This arm carries the right front motor of a folding drone 44.5 mm from an upright hinge, folds 114.5 degrees rearward, and takes 1.3 N of thrust and 5 N up a leg on landing; 60,000 a year are needed. With heights from the face under its root, it turns on a fixed 7.0 mm journal 2 mm high and in a 7.2 mm socket 10.7 mm up, and body stops meet its rear flank 3.6 mm from the axis and its front flank 4.7 mm off at the hinge, 7.6 mm at 13 mm out. The motor stands 3.1 mm up (base 16 mm, bell 17.6 mm, three M1.6 threads on a 10 mm circle), the leg's screw enters from below 3.4 mm from its axis, a lamp looks out 31 degrees toward the front, and inside lies a 3.7 mm detent spring, pushing with 37 N at 21.8 mm from the hinge, past which five thin wires run out through the hinge. The spring drives a plunger, with a 3 mm tip and a 3.9 mm collar, against a fixed cam of 3.45 mm radius on top of the lower journal. A 1.1 mm cover closes the arm from below, held by a 1.4 mm screw 28.3 mm from the hinge.

Five wires, a spring and a lamp must go in by hand, so the arm is a channel open below. Two mould halves form it in PC-ABS without a slide. Walls are 1.2 mm and the roof 1.5 mm. Between the barrel's bore and the channel, the front flank would be a solid block about 4 mm thick, which would sink and slow the moulding. So it is cored from below, 9.1 mm deep, which leaves walls of 1.2 to 1.4 mm round the core.

The root is a 9.6 mm barrel. A 7.0 mm journal on top turns in the socket, and its 4 mm bore lets the wires out on the hinge axis, where folding only twists them. Landing gives 5 N x 48 mm = 240 N mm, or about 24 N at each of two journals 10 mm apart.

The front flank flares to meet its stop, which makes the arm handed. A 1.2 mm rib takes the spring's 37 N; a 2.2 mm gap in it passes the wires.

The pod is 19.5 mm across, with the motor on a 1.2 mm floor screwed from below. A boss beneath that floor takes the leg's screw.

The model, in build123d:

```python
"""Right front arm. The hinge's axis is z and the motor stands toward +x; the face under the root is at z = 38."""

import math
from functools import cache
from build123d import *

ARM_WALL = 1.2
DRAFT = 1.0
SLIM_DRAFT = 0.6
PIN_DRAFT = 0.7
SHUT_DRAFT = 3.2
PILOT = 1.35
BOSS = 3.8
SMALL_PILOT = 1.1
SMALL_BOSS = 2.9
FRONT_TOP = 48.6
FRONT_REACH = 44.5
FRONT_HEEL = 38.0
BARREL_D = 9.6
JOURNAL_D = 7.0
JOURNAL_H = 1.6
WIRE_BORE = 4.0
PLAY = 0.2
ARM_HALF = 3.6
TIP_R = 1.5
STEM_L = 5.5
COLLAR_L = 2.0
COLLAR_W = 3.9
COLLAR_HALF = 1.85
OVERRUN = 0.75
SPRING_FIT = 12.0
CAM_SLOPE = 35.0
ARM_CAM = (3.45, 1.6, 1.2)
FRONT_SPRING_Z = 41.05
REAR_SPRING_Z = 18.3
FLARE_ROWS = 4
FRONT_ARM = [(0, -4.7, ARM_HALF, FRONT_HEEL, FRONT_TOP, 1.0), (13, -7.6, ARM_HALF, FRONT_HEEL, FRONT_TOP, 1.0),
             (17, -6.8, ARM_HALF, FRONT_HEEL, FRONT_TOP, 1.0), (27.5, -4.5, ARM_HALF, FRONT_HEEL, FRONT_TOP, 1.0),
             (30.5, -3.9, ARM_HALF, 37.3, FRONT_TOP, 1.0), (33.5, -4.3, 4.2, 36.5, 46.0, 1.0),
             (36.5, -5.7, 5.7, 35.8, 44.0, 0.8), (39.5, -7.7, 7.7, 35.45, 42.9, 0.5)]
COVER_T, RIB_T, WIRE_GAP = 1.1, 1.2, 2.2
FRONT_COVER, FRONT_COVER_SCREWS = [(3.9, FRONT_HEEL), (23.2, FRONT_HEEL), (26, 39.2), (30, 39.2), (36, 35.3)], (28.3,)
# Plan of the core in the front flank, between barrel and channel: x, y and the corner's radius
FLANK_CORE = [(2.8, -4.0, 0.4), (5.8, -4.7, 0.4), (5.8, -2.85, 0.4), (3.95, -2.85, 0.4)]
POD_D, POD_H, POD_SEAT, SEAT_D = 19.5, 8.4, 5.8, 16.6
FRONT_POD_Z = 35.3
FRONT_LUG = -31.0
LUG_R = 11.3
LUG_HALF = 4.2
LUG_H = 6.4
LENS_HALF = 2.5
LAMP_R = 7.3
LAMP_W = 6.2
LEG_SCREW_R = 3.4
BELL_D = 17.6
MOTOR_SCREW = 1.6
MOTOR_CIRCLE = 10.0
ADD, CUT, KEEP = Mode.ADD, Mode.SUBTRACT, Mode.INTERSECT
HERE = Location()


def slope(degrees):
    return math.tan(math.radians(degrees))


def spot(u, v, w, axis="z"):
    """A point of a sketch that lies across that axis, w along it."""
    return {"x": Vector(w, u, v), "y": Vector(u, w, v), "z": Vector(u, v, w)}[axis]


def oblong(u0, u1, v0, v1, r=0):
    return [(u0, v0, r), (u1, v0, r), (u1, v1, r), (u0, v1, r)]


def corners(points):
    return zip(points[-1:] + points[:-1], points, points[1:] + points[:1])


def grown(points, by):
    """The outline moved outward on every side."""
    hand = math.copysign(1, sum(b[0] * c[1] - c[0] * b[1] for _, b, c in corners(points)))
    moved = []
    for a, b, c in corners(points):
        m, n = (Vector(q[1] - p[1], p[0] - q[0]).normalized() * hand for p, q in ((a, b), (b, c)))
        shift = (m + n) * (by / (1 + m.dot(n)))
        radius = max(b[2] + by * math.copysign(1, m.cross(n).Z * hand), 0.2) if b[2:] and b[2] else 0
        moved.append((b[0] + shift.X, b[1] + shift.Y, radius))
    return moved


def sketch(points, w=0.0, axis="z"):
    """A closed outline of lines, with an arc at each corner that has a radius."""
    turns = []
    for a, b, c in corners(points):
        p, radius = spot(*b[:2], w, axis), b[2] if b[2:] else 0
        m, n = ((spot(*q[:2], w, axis) - p).normalized() for q in (a, c))
        half = math.radians(m.get_angle(n)) / 2
        turns.append([p + m * (radius / math.tan(half)), p + (m + n).normalized() * (radius / math.sin(half) - radius),
                      p + n * (radius / math.tan(half))] if radius else [p])
    edges = []
    for _, turn, following in corners(turns):
        edges += [Edge.make_three_point_arc(*turn)] if turn[1:] else []
        edges.append(Edge.make_line(turn[-1], following[0]))
    return Wire(edges)


def feature(solid, mode=ADD, at=HERE, twin=False):
    """Adds or cuts a solid at one place or several; twin repeats it mirrored across the YZ plane."""
    placed = [solid.moved(place) for place in (at if isinstance(at, list) else [at])]
    add(placed + [s.mirror(Plane.YZ) for s in placed if twin], mode=mode)


def blend(levels, mode=ADD, axis="z", ruled=True, **where):
    """A loft through outlines, given by their place along the axis."""
    feature(Solid.make_loft([sketch(points, w, axis) for w, points in levels.items()], ruled=ruled), mode, **where)


def pad(points, start, end, draft=0.0, mode=ADD, axis="z", **where):
    """An outline extruded from start to end, narrowing by its draft."""
    if draft:
        blend({start: points, end: grown(points, -abs(end - start) * slope(draft))}, mode, axis, **where)
    else:
        feature(Solid.extrude(Face(sketch(points, start, axis)), spot(0, 0, end - start, axis)), mode, **where)


def boss(centre, d, start, end, draft=0.0, mode=ADD, axis="z", **where):
    """A round boss, pin or hole from start to end, narrowing by its draft."""
    plane, length = Plane(spot(*centre, start, axis), z_dir=spot(0, 0, end - start, axis)), abs(end - start)
    feature(Solid.make_cone(d / 2, d / 2 - length * slope(draft), length, plane) if draft
            else Solid.make_cylinder(d / 2, length, plane), mode, **where)


def hole(centre, d, start, end, draft=0.0, **where):
    boss(centre, d, start, end, draft, CUT, **where)


def pilot(centre, d, start, end, mode=CUT, **where):
    """The cored hole for a thread-forming screw, d across at half its depth."""
    boss(centre, d + abs(end - start) * slope(PIN_DRAFT), start, end, PIN_DRAFT, mode, **where)


def turned(profile, mode=ADD, **where):
    """A profile of (radius, z) revolved about z."""
    feature(Solid.revolve(Face(sketch(profile, 0, "y")), 360, Axis.Z), mode, **where)


def frame(origin, angle, z=0.0, side=1):
    """A place in plan with x turned to that angle; side -1 mirrors its origin and x across the YZ plane."""
    return Location((side * origin[0], origin[1], z), (0, 0, angle if side > 0 else 180 - angle))


def between(rows, s):
    """The row at s, in a straight line between its neighbours."""
    a, b = next(((a, b) for a, b in zip(rows, rows[1:]) if s <= b[0]), rows[-2:])
    return tuple(p + (q - p) * (s - a[0]) / (b[0] - a[0]) for p, q in zip(a, b))


def seated(cam):
    """How far from the axis a plunger's tip stands when its limb is on a stop."""
    return (cam[1] + TIP_R) / math.cos(math.radians(CAM_SLOPE)) - TIP_R


FRONT_POD = frame((FRONT_REACH, 0), FRONT_LUG, FRONT_POD_Z)
POD_ROOM = POD_SEAT - ARM_WALL
MOTOR_SCREWS = [Rot(0, 0, a) * Pos(MOTOR_CIRCLE / 2, 0) for a in (60, 180, 300)]
WIRE_SLOT = Rot(0, 0, 240) * Pos(6.6, 0)
LENS_WINDOW = oblong(LAMP_R + 2, LUG_R + 1, -LENS_HALF - 0.05, LENS_HALF + 0.05)  # at its top
FRONT_DETENT, REAR_DETENT = ((seated(ARM_CAM), seated(ARM_CAM), z) for z in (FRONT_SPRING_Z, REAR_SPRING_Z))


def plunger_stop(detent):
    """The wall that keeps a plunger in its limb while that is off the body."""
    return detent[1] + STEM_L - OVERRUN


def spring_ends(detent):
    return [detent[0] + STEM_L + COLLAR_L + s for s in (0, SPRING_FIT)]


def beam(rows, wall=0.0, mode=ADD, ruled=True, heel=None):
    """A limb's bevelled beam along x; with a wall, the channel in it, open below."""
    levels = {}
    for s, y0, y1, z0, z1, bevel in rows:
        z0, z1, bevel = z0 - 2 * wall, z1 - 1.25 * wall, bevel * (0.5 if wall else 1)
        edge = [(wall + (z - (heel or rows[0][3])) * slope(DRAFT) + inset, z) for z, inset in ((z0, 0), (z1 - bevel, 0), (z1, bevel))]
        levels[s] = [(y1 - d, z) for d, z in edge] + [(y0 + d, z) for d, z in reversed(edge)]
    blend(levels, mode, "x", ruled)


def limb(rows):
    """The beam, and its blend into the pod."""
    beam(rows[:1 - FLARE_ROWS])
    beam(rows[-FLARE_ROWS:], ruled=False, heel=rows[0][3])


def stretch(rows, start, end):
    return [between(rows, start), *[r for r in rows if start < r[0] < end], between(rows, end)]


def cover_screws(rows, cover, stations):
    """Where a cover's screws stand: beside one wall, so that the wires pass."""
    return [(s, between(rows, s)[2] - ARM_WALL - 1.5, between(cover, s)[1]) for s in stations]


def channel(rows, cover, stations, detent, end):
    """The room in a limb. Left standing are the bosses for the cover's screws and the spring's cradle, with a gap for the wires."""
    r, low, high = SMALL_BOSS / 2 - 0.1, min(row[3] for row in rows) - 3, max(row[4] for row in rows)
    start, seat, over, under = plunger_stop(detent), spring_ends(detent)[1], detent[2] + COLLAR_HALF + 0.1, detent[2] - COLLAR_HALF - 0.1
    with BuildPart() as room:
        beam(stretch(rows, start - 0.1, end + 0.1), ARM_WALL, heel=rows[0][3])
        pad(oblong(start - 0.05, end, -20, 20), low, high, SLIM_DRAFT, KEEP)
        for s, y, z in cover_screws(rows, cover, stations):
            pad([(s - r, y - r, r - 0.1), (s + r, y - r, r - 0.1), (s + r, y + 2.2), (s - r, y + 2.2)], z + COVER_T, high, -SLIM_DRAFT, CUT)
            pilot((s, y), SMALL_PILOT, z + COVER_T, z + COVER_T + 3.6, mode=ADD)
        pad(oblong(start - 1, seat + RIB_T, -3.2, -COLLAR_W / 2 - 0.3), under, high, -SLIM_DRAFT, CUT)
        for first, last, z, out in ((start - 1, start + 4, over, 2.8), (seat - 6, seat - 5, over, 2.8), (seat + 0.02, seat + RIB_T, under, 8)):
            for side in (1, -1):
                pad(oblong(first, last, side * WIRE_GAP / 2, side * out), z, high, -SLIM_DRAFT, CUT)
    return room.part


def stem_window(detent, start, low, high):
    pad(oblong(start, plunger_stop(detent) + 0.5, -TIP_R - 0.15, TIP_R + 0.15), low, high, SLIM_DRAFT, CUT)


def barrel_bore(heel, top, detent):
    """Room for journal and cam in an arm's root, the plunger's window, and the wires' flared way up through the upper journal."""
    r, bore, ceiling, end = (JOURNAL_D + PLAY) / 2, WIRE_BORE / 2, top - 1.25 * ARM_WALL, top + JOURNAL_H
    turned([(0, heel), (r + 0.3, heel), (r, heel + 0.3), (r - 0.08, ceiling), (bore + 0.7, ceiling), (bore, ceiling + 0.7),
            (bore, end - 0.3), (bore + 0.3, end), (0, end)], CUT)
    stem_window(detent, 2.8, heel - 2, ceiling)


def motor_arm(rows, cover, stations, detent, pod):
    heel, top, reach = rows[0][3], rows[0][4], pod.position.X
    with BuildPart() as arm:
        limb(rows)
        boss((0, 0), BARREL_D, heel, top, DRAFT)
        turned([(0, top), (JOURNAL_D / 2, top), (JOURNAL_D / 2, top + JOURNAL_H - 0.3), (JOURNAL_D / 2 - 0.3, top + JOURNAL_H), (0, top + JOURNAL_H)])
        turned([(0, 0), (POD_D / 2, 0), (POD_D / 2 - 0.15, POD_H, 0.4), (0, POD_H)], at=pod)
        blend({z: grown(oblong(7, LUG_R, -LUG_HALF, LUG_HALF, 0.8), -by) for z, by in ((0, 0), (LUG_H - 0.5, 0.1), (LUG_H, 0.5))}, at=pod)
        # Motor seat
        hole((0, 0), SEAT_D - 0.2, POD_SEAT, POD_H, -2, at=pod)
        hole((0, 0), BELL_D + 0.7, POD_H, POD_H + 6, -DRAFT, at=pod)
        hole((0, 0), POD_D - 2 * ARM_WALL, -1, POD_ROOM, DRAFT, at=pod)
        hole((0, 0), 3.8, POD_ROOM, POD_SEAT, at=pod)
        hole((0, 0), MOTOR_SCREW + 0.2, POD_ROOM, POD_SEAT, at=[pod * screw for screw in MOTOR_SCREWS])
        pad(oblong(-1.1, 1.1, -1.3, 1.3, 0.6), POD_ROOM, POD_SEAT, mode=CUT, at=pod * WIRE_SLOT)
        # Lamp pocket
        pad(oblong(LAMP_R - 1.1, 8.9, -LUG_HALF + 0.15, LUG_HALF - 0.15), COVER_T, POD_ROOM + 0.2, -SLIM_DRAFT, at=pod)
        pad(oblong(LAMP_R - 0.1, LUG_R - 1.1, -LAMP_W / 2 - 0.1, LAMP_W / 2 + 0.1), -0.5, POD_ROOM, SLIM_DRAFT, CUT, at=pod)
        pad(LENS_WINDOW, POD_ROOM, -0.5, -SHUT_DRAFT, CUT, at=pod)
        pad(oblong(LAMP_R - 1.5, LAMP_R + 1, -2.75, 2.75), -0.5, POD_ROOM, SLIM_DRAFT, CUT, at=pod)
        # Wire way
        add(channel(rows, cover, stations, detent, reach - 9.9), mode=CUT)
        pad(oblong(reach - 11, reach - 7, -2.4, 2.4), pod.position.Z - 1, pod.position.Z + POD_ROOM, SLIM_DRAFT, CUT)
        barrel_bore(heel, top, detent)
    return arm.part


@cache
def make_left_front_arm():
    with BuildPart() as arm:
        add(motor_arm(FRONT_ARM, FRONT_COVER, FRONT_COVER_SCREWS, FRONT_DETENT, FRONT_POD))
        boss((LEG_SCREW_R, 0), BOSS - 0.2, COVER_T, POD_ROOM + 0.2, -DRAFT, at=FRONT_POD)
        pilot((LEG_SCREW_R, 0), PILOT, COVER_T, POD_SEAT, at=FRONT_POD)
        pad(FLANK_CORE, FRONT_HEEL, FRONT_TOP - 1.25 * ARM_WALL, SLIM_DRAFT, CUT)  # no thick block beside the barrel
    return arm.part


with BuildPart() as arm:
    add(make_left_front_arm())
    mirror(about=Plane.XZ, mode=Mode.REPLACE)

result = arm.part
```
